This link joins shoulder and elbow of a 220 kg robot and takes the push of its gas spring. Datum: shoulder axis at the robot's middle plane; x rearward, z to the elbow, link on the −y side.
- Shoulder output: Ø300, face y −110, fifteen M16 on Ø236; case Ø344 starts 14 behind.
- Elbow output, z 1,150: Ø240, face y −230, twelve M16 on Ø186; case Ø270 starts 14 behind.
- An 8 mm dowel on each bolt circle, at +x.
- Spring pin, x −203, z 15: Ø45 inner end, Ø60 outer, Ø75 circlip and cap, whose head is Ø100 × 14. Eye Ø100, y −160 to −270; 75 kN.
- Ø30 buffers, M8: about the shoulder, radius 246, y −33, 34° ahead and 14° behind z; about the elbow, radius 190, y −131, 228° and 276° from +x toward z, turned 12° and 2° inward to meet the elbow's stop squarely.
- Conduit brackets: M8 pairs, y −350, x/z 38/962 and 14/325.
- Turret's cheek, about the shoulder: Ø430, up to y −50; its stop lugs reach radius 267 and y −48.
- Ø6 gauge pins along y set the joints' zeros: about the shoulder, radius 222 at 121° from +x toward z, face y −54; about the elbow, radius 183 at 246°, face y −116.
- Shoulder drive's peak 14.5 kN m, the elbow's 12.25 kN m; 400 yearly.

The two outputs lie 120 mm apart in y and the spring pushes between them, so I want one closed box that curves from one to the other. At 400 a year, ductile iron cast round a core gives that in one piece, with 13 mm walls and 1° of draft. Two oval windows in the inner face carry the core.

The pin is held on both sides of a 134 mm slot, so neither support takes the 75 kN alone. The slot's walls rise from the shoulder disc with a 30 mm fillet.

All output screws come from the reducer's side into blind threads. The disc is 36 mm thick there and the holes, with their points, go 32 mm deep, so no grease gets out. At 14.5 kN m each of the fifteen screws has to hold 14,500 / (0.118 × 15) = 8.2 kN by friction. The spring's push goes out through the same screws and adds up to 75 / 15 = 5.0 kN, which makes 13.2 kN. The elbow's twelve have to hold less: at 12.25 kN m, 12,250 / (0.093 × 12) = 11.0 kN each. An M16 of class 12.9, tightened to 130 kN, holds 130 × 0.12 = 15.6 kN, so both joints hold. Both seats are bored as registers, milled from one side. The buffers screw into cast blocks.

CAD program (FreeCAD, mm):

```python
"""Lower arm."""

import math
import FreeCAD as App
import Part
from FreeCAD import Vector

ARM_LENGTH = 1150  # J2 to J3
STOCK = 3  # machining allowance on castings
X, Y, Z = Vector(1, 0, 0), Vector(0, 1, 0), Vector(0, 0, 1)


def register(diameter):
    """The bore of a casting into which a spigot of that size slides."""
    return diameter + round(0.06 + diameter / 3500, 2)


def on(point, axis, across=None):
    """A place whose z lies along axis, and whose x lies along across."""
    across = across or (Y if abs(axis.x) > 0.9 else X)
    return App.Placement(Vector(*point), App.Rotation(across, axis.cross(across), axis, "ZXY"))


def pos(x, y=0, z=0):
    return App.Placement(Vector(x, y, z), App.Rotation())


def turn(axis, angle):
    return App.Placement(Vector(), App.Rotation(axis, angle))


def polar(radius, angle):
    return radius * math.cos(math.radians(angle)), radius * math.sin(math.radians(angle))


def circle_of(at, diameter, count, start=0):
    return [at * turn(Z, start + k * 360 / count) * pos(diameter / 2) for k in range(count)]


FLIP = turn(X, 180)


def outline(points):
    """A face through (x, y) corners, or (x, y, radius) where they are rounded."""
    corners = [Vector(p[0], p[1], 0) for p in points]
    stations = []
    for k, p in enumerate(points):
        corner = corners[k]
        if len(p) == 2:
            stations.append((corner,))
            continue
        radius = p[2]
        back = (corners[k - 1] - corner).normalize()
        ahead = (corners[(k + 1) % len(corners)] - corner).normalize()
        half = back.getAngle(ahead) / 2
        reach = radius / math.tan(half)
        middle = corner + (back + ahead).normalize() * (radius / math.sin(half) - radius)
        stations.append((corner + back * reach, middle, corner + ahead * reach))
    edges = []
    for k, station in enumerate(stations):
        edges.append(Part.LineSegment(stations[k - 1][-1], station[0]).toShape())
        if len(station) == 3:
            edges.append(Part.Arc(*station).toShape())
    return Part.Face(Part.Wire(edges))


def belt(wheels, inset=0.0):
    """A face inside a line that runs anticlockwise round (x, y, radius) circles; a negative radius is a hollow."""
    wheels = [(Vector(x, y, 0), r - inset) for x, y, r in wheels]
    normals = []
    for k, (a, ra) in enumerate(wheels):
        b, rb = wheels[(k + 1) % len(wheels)]
        lean = (ra - rb) / (b - a).Length
        along = (b - a).normalize()
        normals.append(along * lean + along.cross(Z) * math.sqrt(1 - lean**2))
    edges = []
    for k, (centre, r) in enumerate(wheels):
        after, next_r = wheels[(k + 1) % len(wheels)]
        start, end = centre + normals[k - 1] * r, centre + normals[k] * r
        middle = centre + (end - start).cross(Z).normalize() * r
        edges.append(Part.Arc(start, middle, end).toShape())
        edges.append(Part.LineSegment(end, after + normals[k] * next_r).toShape())
    return Part.Face(Part.Wire(edges))


def oval(start, end, radius):
    return belt([(*start, radius), (*end, radius)])


def side(y):
    """The plane at y on which a sketch's coordinates are x and z."""
    return on((0, y, 0), -Y)


def plate_x(sketch, start, end):
    return sketch.transformed(on((start, 0, 0), X).toMatrix()).extrude(X * (end - start))


def plate_y(sketch, start, end):
    return sketch.transformed(side(start).toMatrix()).extrude(Y * (end - start))


def spin(points, at):
    """Revolves the (r, z) outline about z at that place."""
    section = outline(points).transformed(side(0).toMatrix())
    return section.revolve(Vector(), Z, 360).transformed(at.toMatrix())


def rod(diameter, start, end, at):
    return spin([(0, start), (diameter / 2, start), (diameter / 2, end), (0, end)], at)


def boss(diameter, height, at, root):
    """A drafted cast boss whose top lies at that place."""
    return spin([(0, 0), (diameter / 2, 0, 2), (diameter / 2 + 0.15 * (height + root), -height - root), (0, -height - root)], at)


def bore(at, lands, lead_in):
    """A stepped bore of (diameter, depth) lands; lead_in is the land that has a chamfer."""
    points, top = [(0, STOCK + 1)], STOCK + 1
    for k, (d, depth) in enumerate(lands):
        points += [(d / 2 + 1, top), (d / 2, top - 1)] if k == lead_in and top <= 0 else [(d / 2, top)]
        top = -depth
        points.append((d / 2, top))
    return spin([*points, (0, top)], at)


def core(at, lands):
    """What the casting leaves hollow of a seat."""
    return [spin([(0, STOCK - depth), (d / 2 - STOCK, STOCK - depth, 3), (d / 2 - STOCK, 0), (0, 0)], at) for d, depth in lands]


PITCH = {8: 1.25, 10: 1.5, 16: 2}
POINT = 0.3


def tapped(places, size, thread, depth=0):
    pitch = PITCH[size]
    return places, round(size - pitch + 0.01, 1), depth or thread + 3 * pitch, size, thread


def zero_holes(places, depth=7):
    """A joint has one on each link. At its zero a gauge pin drops into both, and the encoder is set there"""
    return places, 6, depth


def drill(places, d, depth, tap=0, thread=0):
    """Like holes; z points out of the work at each place."""
    lands = [(tap, thread)] * bool(tap) + [(d, depth)]
    points, top = [(0, 0.5)], 0.5
    for diameter, bottom in lands:
        points += [(diameter / 2, top), (diameter / 2, -bottom)]
        top = -bottom
    return [spin([*points, (0, top - POINT * d)], at) for at in places]


EAR_CLIP_SEAT, EAR_CLIP_GROOVE, EAR_CLIP_WIDTH = 75, 78, 2.65  # width of the groove
REDUCERS = {  # diameter of the output, circle and count of its bolts
    "J2": (300, 236, 15),
    "J3": (240, 186, 12),
}
OUTPUT_DOWEL = 8, 18  # stands half out of each output, and clocks the link on it


def output_bolts(axis, at):
    circle, count = REDUCERS[axis][1:]
    return circle_of(at, circle, count, 180 / count)


def dowel_hole(axis, at):
    """In the link that lies on that reducer's output; z of at points out of the link."""
    return [at * pos(REDUCERS[axis][1] / 2)], OUTPUT_DOWEL[0], OUTPUT_DOWEL[1] / 2 + 2


J2_MARK = 121, 222  # angle and radius
J2_OUTPUT = 110  # from the middle plane


def sector(inner, outer, start, end):
    middle = (start + end) / 2
    a, b, c = (Vector(*polar(outer, angle)) for angle in (start, middle, end))
    d, e, f = (Vector(*polar(inner, angle)) for angle in (end, middle, start))
    edges = [Part.Arc(a, b, c), Part.LineSegment(c, d), Part.Arc(d, e, f), Part.LineSegment(f, a)]
    return Part.Face(Part.Wire([edge.toShape() for edge in edges]))


FRONT_PIN = -203, 15
ARM_FACE, ARM_CHAMFER, ARM_WALL, ARM_DRAFT = -340, 15, 13, 1
EYE_RADIUS, EYE_BACK, EYE_RECESS = 169, -194, (143, -274)
EYE_SLOPE = (1000, 0), (1330, 37)  # z, and how far the outer face has fallen back there
DISC_RADIUS, DISC_FACE, DISC_BACK = 204, -146, -54
ARM_OUTLINE = [(*FRONT_PIN, 89), (330, 66, -338), (142, 384, 24), (0, ARM_LENGTH, EYE_RADIUS), (-585, 759, -515)]
ARM_INNER_FACE = [(-121, -120), (-116, 10), (-66, 115), (-36, 210), (-17, 320), (-15, 410), (-33, 520), (-66, 635), (-99, 740), (-126, 840), (-152, 930), (-176, 1010), (-191, 1090), (EYE_BACK + 1, 1180), (EYE_BACK + 1, 1340)]
BALANCER_SLOT = [(-277, 41, 60), (200, 375), (320, 375), (320, -300), (-166, -300)]
EAR_BACK = -280
SLOT_FILLET = 30  # where the slot's walls rise from the disc
ARM_WEB = [(0, 0), (195, 45), (128, 255, 150), (160, 384), (0, 384), (-190, 60)]  # its rear edge runs into the box's corner
ARM_GUSSET = [(20, 265), (170, 360), (170, 560)]  # carries the web's outer wall on up the inside of the box
ARM_BOSSES = [(-44, 872, 10), (135, 872, 10), (-104, 382, 10), (-112, 238, 28)]  # x, z, height
ARM_BRACKETS = [on((38, ARM_FACE - 10, 962), -Y), on((14, ARM_FACE - 10, 325), -Y, -X)]
ARM_WINDOWS = [(45, 500), (55, 790)]  # for the core's prints
J3_OUTPUT = 230  # from the middle plane
BUFFER_D = 30
BUFFER_RADIUS, BUFFER_BLOCK, BUFFER_AHEAD = 246, (-30, 10), 4  # the J2 stop: its block's angles, and by what angle a boss stands out of each end
ELBOW_LUG, ELBOW_BUFFERS, J3_MARK = (174, 206, 228, 276, -116), 190, (246, 183)  # the J3 stop: radii, angles and face; the zero's angle and radius
LUG_SLANTS = 12, 2  # its ends lie parallel to the elbow's stop block when they meet it
ARM_SEATS = {  # place, lands, and the land that has a chamfer
    "J2 reducer": (on((0, DISC_BACK, 0), Y), [(352, 44), (register(REDUCERS["J2"][0]), J2_OUTPUT + DISC_BACK)], 1),
    "J3 reducer": (on((0, EYE_BACK, ARM_LENGTH), Y), [(276, 24), (register(REDUCERS["J3"][0]), J3_OUTPUT + EYE_BACK)], 1),
    "pin end": (on((FRONT_PIN[0], DISC_BACK, FRONT_PIN[1]), Y), [(45, DISC_BACK - DISC_FACE + 1)], 1),
    "balancer pin": (on((FRONT_PIN[0], ARM_FACE, FRONT_PIN[1]), -Y), [(120, 26), (EAR_CLIP_SEAT, 44), (60, EAR_BACK - ARM_FACE + 1)], 2),
}
J2_REDUCER, J3_REDUCER = on((0, -J2_OUTPUT, 0), -Y), on((0, -J3_OUTPUT, ARM_LENGTH), -Y)
J2_BUFFERS = [on((0, -33, 0), -Y) * turn(Z, 90 - angle + s * BUFFER_AHEAD) * on((BUFFER_RADIUS, 0, 0), Y * s) for angle, s in zip(BUFFER_BLOCK, (1, -1))]
J3_BUFFERS = [on((0, ELBOW_LUG[4] - BUFFER_D / 2, ARM_LENGTH), -Y) * turn(Z, angle) * on((ELBOW_BUFFERS, 0, 0), Y * s) * turn(Y, -slant) for angle, slant, s in zip(ELBOW_LUG[2:4], LUG_SLANTS, (-1, 1))]
BUFFERS = J2_BUFFERS + J3_BUFFERS
EAR_GROOVE = ARM_SEATS["balancer pin"][0] * pos(0, 0, -38)  # its inner wall
ARM_BRACKET_HOLES = tapped([at * pos(x) for at in ARM_BRACKETS for x in (-15, 15)], 8, 14)
ARM_CLAMP_HOLES = tapped([on((x, ARM_FACE - h, z), -Y) for x, z, h in ARM_BOSSES], 10, 16, depth=45)
ARM_BACK_HOLES = [on((x, -130 if z > 500 else -13, z), Y) for x, z, _ in ARM_BOSSES], ARM_CLAMP_HOLES[1], 80  # tooling holes in line with them
ARM_HOLES = (
    ARM_BRACKET_HOLES, ARM_CLAMP_HOLES, ARM_BACK_HOLES, tapped(BUFFERS, 8, 14),
    tapped([at * FLIP for at in output_bolts("J2", J2_REDUCER)], 16, 23, depth=28),
    tapped([at * FLIP for at in output_bolts("J3", J3_REDUCER)], 16, 23, depth=28),
    dowel_hole("J2", J2_REDUCER * FLIP), dowel_hole("J3", J3_REDUCER * FLIP),
    zero_holes([on((0, y, z), -Y) * pos(*polar(*mark[::-1])) * FLIP for y, z, mark in ((DISC_BACK, 0, J2_MARK), (ELBOW_LUG[4], ARM_LENGTH, J3_MARK))]),
)


def arm_blank(wall):
    """The box section: drafted, chamfered toward the outer face, and curved on the inner."""
    face, lean = ARM_FACE + wall, math.tan(math.radians(ARM_DRAFT))
    inner = [Vector(y - wall * 1.06, z, 0) for y, z in ARM_INNER_FACE]
    curve = Part.BSplineCurve()
    curve.interpolate(inner)
    rest = Part.makePolygon([inner[-1], Vector(50, inner[-1].y, 0), Vector(50, inner[0].y, 0), inner[0]])
    beyond = Part.Wire([curve.toShape(), *rest.Edges])
    sections = [(face, ARM_CHAMFER + wall / 2), (face + ARM_CHAMFER - wall / 2, wall), (0, wall - face * lean)]
    wires = [belt(ARM_OUTLINE, inset).transformed(side(y).toMatrix()).OuterWire for y, inset in sections]
    blank = Part.makeLoft(wires, True, True)
    return blank.cut(plate_x(Part.Face(beyond), -400, 300))


def arm_room():
    within = plate_y(outline([(-330, 24), (260, 437), (260, 1035), (-330, 1035)]), ARM_FACE, 0)
    within = within.fuse(plate_y(outline([(-205, 70), (260, 70), (260, 500), (-205, 500)]), DISC_FACE + ARM_WALL, 0)).removeSplitter()
    room = arm_blank(ARM_WALL).common(within)
    room = room.fuse(plate_y(outline([(140, 120, 8), (110, 255, 60), (126, 345, 8), (-20, 345), (-90, 120)]), DISC_FACE + ARM_WALL, DISC_BACK - ARM_WALL)).removeSplitter()
    room = room.cut(plate_y(outline(ARM_GUSSET), DISC_FACE, DISC_FACE + ARM_WALL))
    room = room.cut(spin([(0, -170), (192, -170), (192, DISC_BACK - ARM_WALL - 1, 6), (290, DISC_BACK - ARM_WALL - 1, 6), (290, 10), (0, 10)], on((0, 0, 0), Y)))
    room = room.cut(spin([(0, ARM_FACE), (157, ARM_FACE), (157, EYE_BACK - ARM_WALL, 6), (187, EYE_BACK - ARM_WALL, 6), (187, 0), (0, 0)], on((0, 0, ARM_LENGTH), Y)))
    return room.removeSplitter()


def arm_casting():
    shoulder, elbow = on((0, 0, 0), Y, Z), on((0, 0, ARM_LENGTH), Y)
    casting = arm_blank(0)
    slot = plate_y(outline(BALANCER_SLOT), EAR_BACK, DISC_FACE)
    slot = slot.makeFillet(SLOT_FILLET, [e for e in slot.Edges if e.BoundBox.YMin > DISC_FACE - 1])
    casting = casting.cut(slot)
    casting = casting.cut(rod(544, DISC_BACK, 10, shoulder))  # clear of the cheek and its lugs
    casting = casting.cut(rod(2 * EYE_RADIUS + 8, EYE_BACK, 0, elbow))
    # the disc on J2, its web, and the boss for the pin's end
    parts = [
        spin([(0, DISC_FACE), (DISC_RADIUS - 2, DISC_FACE, 5), (DISC_RADIUS + 1, DISC_BACK), (0, DISC_BACK)], shoulder),
        plate_y(outline(ARM_WEB), DISC_FACE, DISC_BACK),
        spin([(0, DISC_FACE), (52, DISC_FACE), (48, -85, 6), (0, -85)], on((FRONT_PIN[0], 0, FRONT_PIN[1]), Y)),
        plate_y(sector(222, 280, 90 - BUFFER_BLOCK[1], 90 - BUFFER_BLOCK[0]), DISC_BACK - 4, -14),
    ]
    parts += [boss(BUFFER_D + 2, BUFFER_RADIUS * math.radians(BUFFER_AHEAD), at, root=2) for at in J2_BUFFERS]
    lug = plate_y(sector(*ELBOW_LUG[:2], ELBOW_LUG[2] - 5, ELBOW_LUG[3] + 5), EYE_BACK, ELBOW_LUG[4]).translated(Vector(0, 0, ARM_LENGTH))
    for at in J3_BUFFERS:
        lug = lug.cut(Part.makeBox(400, 400, 400, Vector(-200, -200, 0)).transformed(at.toMatrix()))
    casting = casting.multiFuse([*parts, lug]).removeSplitter()
    # the upper eye, whose face falls back, with its recess, and the bosses on the outer face
    casting = casting.cut(plate_x(outline([*[(ARM_FACE + fall - 0.5, z) for z, fall in EYE_SLOPE], (ARM_FACE - 10, EYE_SLOPE[1][0])]), -250, 250))
    radius, floor = EYE_RECESS
    casting = casting.cut(spin([(0, ARM_FACE - 1), (radius, ARM_FACE - 1), (radius - 5, floor, 12), (0, floor)], elbow))
    bosses = [boss(30, height, on((x, ARM_FACE - height, z), -Y), root=4) for x, z, height in ARM_BOSSES]
    bosses += [oval((-15, 0), (15, 0), 16).transformed(at.toMatrix()).extrude(Y * 14) for at in ARM_BRACKETS]
    casting = casting.multiFuse(bosses).removeSplitter()
    hollows = [arm_room()]
    for name in ("J2 reducer", "J3 reducer"):
        hollows += core(*ARM_SEATS[name][:2])
    pin = ARM_SEATS["balancer pin"]
    hollows += core(pin[0], pin[1][:-1])
    for at, lands, _ in (pin, ARM_SEATS["pin end"]):
        hollows.append(rod(lands[-1][0] - 2 * STOCK, -lands[-1][1], 1, at))
    for x, z in ARM_WINDOWS:
        hollows.append(plate_y(oval((x, z - 35), (x, z + 35), 45), -200, 0))
    for hollow in hollows:
        casting = casting.cut(hollow)
    return casting.removeSplitter()


arm = arm_casting()
for seat in ARM_SEATS.values():
    arm = arm.cut(bore(*seat))
arm = arm.cut(rod(EAR_CLIP_GROOVE, 0, EAR_CLIP_WIDTH, EAR_GROOVE))
for holes in ARM_HOLES:
    arm = arm.cut(drill(*holes))

result = arm.removeSplitter()
Part.show(result)
```
